A toy truck's body has to tip 31° rearward on its chassis, and this part joins the two. Take x 0 at the chassis's flat rear face, x rearward, and z 0 at the table.

The rear face is card, 74.9 mm wide, with its lower edge at z 12.5 and rod holes at z 25, y 0 and ±25. The body's flat floor has its underside at z 38.5 and extends to x 49.5. The turning axis must lie at z 25, close to the rear face; at deck height, z 38, the body's front wall would strike the lifting cylinder. A separate stay will stiffen the part above the axis.

Expect up to 4 N upward and 2 N rearward from the body, and 200 lifts. Pupils have no tools, and loose small parts get lost. 10,000 a year are needed.

Card can be its own hinge, which avoids a pin that could be lost. This is a 0.5 mm card angle, die-cut, 75 mm wide. A 24.5 mm leaf glues under the floor and a 26 mm leaf hangs down the chassis's rear face.

The fold between the leaves sits at floor height, too high to be the pivot. I therefore score the hanging leaf along its row of holes at z 25. The three 5.4 mm holes leave 75 − 16.2 = 58.8 mm of card to bend, and they line up with the chassis holes.

Only the 12.5 mm below the score is glued to the chassis. Less the half-holes, that is about 900 mm², so 4 N gives 0.004 N/mm² of shear in the glue. The 2 N rearward peels the leaf off the chassis, starting at the score: 2 / 58.8 = 0.034 N/mm. The score is the part that wears, and its 200 lifts must be tested, with both loads on.

The model, in build123d:

```python
"""Hinge angle, drawn upside down: x runs across the truck, y rearward from the chassis's rear face and z down from the
floor's underside. The score, along the holes at z 13.5 here, is not drawn."""

from collections import namedtuple
from build123d import *

GRID = 25
MARGIN = GRID / 2  # hole to cut edge
HOLE_D = 5.4  # runs free on the 5 mm dowel, with the die 0.2 under and the dowel 0.1 over
CARD = 0.5
FOLD_R = CARD  # inside a crease
FOLD_OUT = FOLD_R + CARD
TO_FOLD = MARGIN + CARD  # hole to the outer face beyond a crease
ACROSS = 3  # holes across the truck
ALONG = 5  # holes along the chassis, and along the body
STRIP_W = ACROSS * GRID
WHEEL_D = 50
AXLE_X = (ALONG - 1) * GRID / 2
AXLE_Z = WHEEL_D / 2
HALF_L = AXLE_X + TO_FOLD
DECK_Z = AXLE_Z + TO_FOLD
UNDER_Z = DECK_Z + CARD  # underside of the floor, over the wall's foot and the hinge's upper leaf
HINGE_HOLE_X = -3 * GRID  # the upper leaf's row of holes, from the middle of the chassis, forward positive
HINGE_Z = AXLE_Z  # the hanging leaf is scored along its row of holes; pivoted this low, the body draws back from the barrel as it rises
Angle = namedtuple("Angle", "start end flat flat_rows upright upright_rows columns")


def grid(count):
    return [(k - (count - 1) / 2) * GRID for k in range(count)]


def punched_angle(flat_rows, upright_rows, start=-STRIP_W / 2, end=STRIP_W / 2, columns=grid(ACROSS)):
    return Angle(start, end, flat_rows[-1] + MARGIN, flat_rows, upright_rows[-1] + MARGIN, upright_rows, columns)


HINGE_ANGLE = punched_angle([-HALF_L - HINGE_HOLE_X], [UNDER_Z - HINGE_Z])


def angle_section(flat, upright):
    """A crease in section: the outer corner at the origin, one leg along x and the other along y."""
    with BuildSketch(mode=Mode.PRIVATE) as section:
        Polygon((0, 0), (flat, 0), (flat, CARD), (CARD, CARD), (CARD, upright), (0, upright), align=None)
        fillet(section.vertices().sort_by_distance((0, 0, 0))[0], FOLD_OUT)
        fillet(section.vertices().sort_by_distance((CARD, CARD, 0))[0], FOLD_R)
    return section.sketch


angle = HINGE_ANGLE

with BuildPart() as part:
    extrude(Plane.YZ.offset(angle.start) * angle_section(angle.flat, angle.upright), angle.end - angle.start, dir=(1, 0, 0))
    if angle.flat_rows:
        with BuildSketch():
            with Locations([(x, y) for x in angle.columns for y in angle.flat_rows]):
                Circle(HOLE_D / 2)
        extrude(amount=CARD, mode=Mode.SUBTRACT)
    with BuildSketch(Plane.XZ):
        with Locations([(x, z) for x in angle.columns for z in angle.upright_rows]):
            Circle(HOLE_D / 2)
    extrude(amount=-CARD, mode=Mode.SUBTRACT)

result = part.part
```
